- Purpose: the towing point of a rack shuttle that has died in its lane. A hook on a pole comes up from below and pulls the cart out.
- It crosses a window in the cart's 4.76 mm floor sheet. The window is 70 mm across the cart and 90 mm along it. The sheet around it may be drilled.
- The hook needs at least 30 mm of open window on either side of the part.
- Pull: 1 kN along the lane. That is three times the rolling drag of 1,700 kg at 2 %.
- Nothing may hang more than 5 mm below the floor sheet's underside, as the cart is carried on forks.
- Room above the sheet: 50 mm. Indoors, some damp.
- 150 a year.

A round bar gives a hook a smooth hold from either side, so I saw 120 mm from 19.05 mm free-cutting steel and zinc-plate it. In the middle of the window it leaves 35 mm open before and behind.

Each end gets a milled flat 3 mm deep, which seats it on the sheet and stops it rolling. The flats begin 34 mm from the middle, 1 mm inside the window's edge. The full round between them sinks 3 mm into the window and stays above the sheet's underside.

One M8 thread through each flat, 48 mm from the middle, takes a button-head screw from below. Its head hangs 4.4 mm under the sheet, within the 5 mm allowed; a cap screw's would hang 8 mm. With the hook central between screws 96 mm apart, bending is 1,000 × 96 / 4 = 24 N m, or 35 MPa in the full section. Plain free-cutting steel is enough for that, and it taps cleanly.

The model, in CadQuery:

```python
"""Rescue pin. Lies across the belly's window on two flats; a hook put up behind it pulls a dead cart out."""

import cadquery as cq

SIDES = (-1, 1)
RESCUE_WINDOW = (70, 90)
RESCUE_D = 19.05
RESCUE_L = 120
RESCUE_FLAT = 3
RESCUE_SCREW = 48

flats = (
    cq.Workplane("XY", origin=(0, 0, RESCUE_FLAT - RESCUE_D / 2))
    .pushPoints([(s * RESCUE_L / 2, 0) for s in SIDES])
    .rect(RESCUE_L - RESCUE_WINDOW[0] + 2, RESCUE_D)
    .extrude(-2 * RESCUE_FLAT)
)

result = (
    cq.Workplane("YZ")
    .circle(RESCUE_D / 2)
    .extrude(RESCUE_L / 2, both=True)
    .cut(flats)
    .copyWorkplane(cq.Workplane("XY", origin=(0, 0, RESCUE_D / 2)))
    .pushPoints([(s * RESCUE_SCREW, 0) for s in SIDES])
    .hole(2 * 4)
)
```
